Two driven wheels carry a classroom robot that measures distance by counting wheel rotation, so the tyre must run true at a radius of 33 mm. It fits a rigid rim 26 mm wide: bead seats 49 mm in diameter lie inside 53 mm lips, whose inner faces are 11.6 mm to each side of the wheel's middle. Each wheel normally carries under 3 N, and about 11 N when a child leans on the robot. Floors are hard and dusty, or short carpet, and the tyre must neither creep on the rim nor mark the floor. The robot's body leaves room for a tyre up to 35 mm wide. 4,000 a year.

Grip and a steady radius matter more than cushioning at these loads. I use natural rubber, moulded as a hollow section 27 mm wide, with no insert. The crown is up to 2.7 mm thick and bulges only 0.3 mm from edge to centre, which keeps the contact near one radius. How far it flattens under load is to be measured, and the distance count corrected for it; floor marking is also to be tested.

Each bead is 2.4 mm wide and sits on the 49 mm seat against the lip's inner face. Bonding there prevents creep. The sidewall then passes over the lip, so the rubber, and not the rim, is outermost.

Four ring grooves, 1 mm wide and up to 0.9 mm deep, give the dust somewhere to go. Slashes and shoulder notches, repeated 23 times round, add edges across the rolling direction. Two mould segments form the tread, and the rubber stretches enough to strip off the core inside.

The part in FreeCAD (millimetres):

```python
"""Tyre."""

import math

import FreeCAD as App
import Part
from FreeCAD import Vector

TYRE_R = 33.0
TYRE_W = 27.0
CROWN_DROP, SHOULDER_R, TYRE_WALL = 0.3, 2.0, 2.4
TREAD_PITCHES, TREAD_DEPTH, GROOVE_W = 23, 0.9, 1.0
GROOVES = (2.1, 7.3)
SLASH = ((-2.8, 3.6), (2.8, 7.3))  # ends: round the tread, across it
NOTCH = ((-0.8, 9.4), (1.4, 14.0))
SLASH_W = 1.3
FINE_LINE, SIDEWALL_LINE_R = (0.5, 0.2), 30.2  # width, depth
RIM_R = 26.5
RIM_W = 26.0
BEAD_R = 24.5
BEAD_Z = 11.6


def rectangle(r, z, dr, dz):
    """A rectangle in the XZ plane, centred on (r, z)."""
    corners = [(-1, -1), (1, -1), (1, 1), (-1, 1), (-1, -1)]
    return Part.Face(Part.makePolygon([Vector(r + i * dr / 2, 0, z + j * dz / 2) for i, j in corners]))


def slot(a, b, width):
    """A slot parallel to the YZ plane, with its end arcs centred on a and b."""
    along = (b - a).normalize() * (width / 2)
    across = Vector(1, 0, 0).cross(along)
    return Part.Face(Part.Wire([
        Part.LineSegment(a + across, b + across).toShape(),
        Part.Arc(b + across, b + along, b - across).toShape(),
        Part.LineSegment(b - across, a - across).toShape(),
        Part.Arc(a - across, a - along, a + across).toShape(),
    ]))


half, floor = TYRE_W / 2, TYRE_R - TREAD_DEPTH
inner = half - TYRE_WALL

# The shoulder arcs are tangent to the crown arc and to the sidewalls.
crown_r = (half**2 + CROWN_DROP**2) / (2 * CROWN_DROP)
crown_x = TYRE_R - crown_r
shoulder_z = half - SHOULDER_R
shoulder_x = crown_x + math.sqrt((crown_r - SHOULDER_R)**2 - shoulder_z**2)
angle = math.atan2(shoulder_z, shoulder_x - crown_x)
middle = (angle + math.pi / 2) / 2
crown_end = (crown_x + crown_r * math.cos(angle), crown_r * math.sin(angle))
shoulder_mid = (shoulder_x + SHOULDER_R * math.cos(middle), shoulder_z + SHOULDER_R * math.sin(middle))

side = [(shoulder_x, half), (RIM_R + 1.5, half), (RIM_R + 0.1, RIM_W / 2 - 0.3), (RIM_R + 0.1, BEAD_Z), (BEAD_R, BEAD_Z),
        (BEAD_R, BEAD_Z - TYRE_WALL), (RIM_R + 0.5, BEAD_Z - TYRE_WALL), (RIM_R + 2.2, inner - 0.3), (TYRE_R - TYRE_WALL - 0.3, inner - 1.2)]
points = [Vector(r, 0, z) for r, z in side] + [Vector(r, 0, -z) for r, z in reversed(side)]
top, bottom = [Vector(crown_end[0], 0, s * crown_end[1]) for s in (1, -1)]
top_mid, bottom_mid = [Vector(shoulder_mid[0], 0, s * shoulder_mid[1]) for s in (1, -1)]
edges = [Part.Arc(bottom, Vector(TYRE_R, 0, 0), top).toShape(),
         Part.Arc(top, top_mid, points[0]).toShape()]
edges += [Part.LineSegment(p, q).toShape() for p, q in zip(points, points[1:])]
edges.append(Part.Arc(points[-1], bottom_mid, bottom).toShape())
section = Part.Face(Part.Wire(edges))

grooves = [rectangle(floor + 1, s * z, 2, GROOVE_W) for z in GROOVES for s in (-1, 1)]
# Fine lines round the crown and round each sidewall.
width, depth = FINE_LINE
grooves.append(rectangle(TYRE_R, 0, 2 * depth, width))
grooves += [rectangle(SIDEWALL_LINE_R, s * half, width, 2 * depth) for s in (-1, 1)]
section = section.cut(grooves).Faces[0]
tyre = section.revolve(Vector(0, 0, 0), Vector(0, 0, 1), 360)

# A slash and a shoulder notch on each side, in a V, once a pitch.
pitch = []
for (start, end), radius in ((SLASH, floor - 0.2), (NOTCH, floor - 0.5)):
    for s in (-1, 1):
        a, b = Vector(radius, start[0], s * start[1]), Vector(radius, end[0], s * end[1])
        pitch.append(slot(a, b, SLASH_W).extrude(Vector(2, 0, 0)))
tread = [cutter.rotated(Vector(0, 0, 0), Vector(0, 0, 1), i * 360 / TREAD_PITCHES)
         for i in range(TREAD_PITCHES) for cutter in pitch]

result = tyre.cut(tread)
Part.show(result)
```
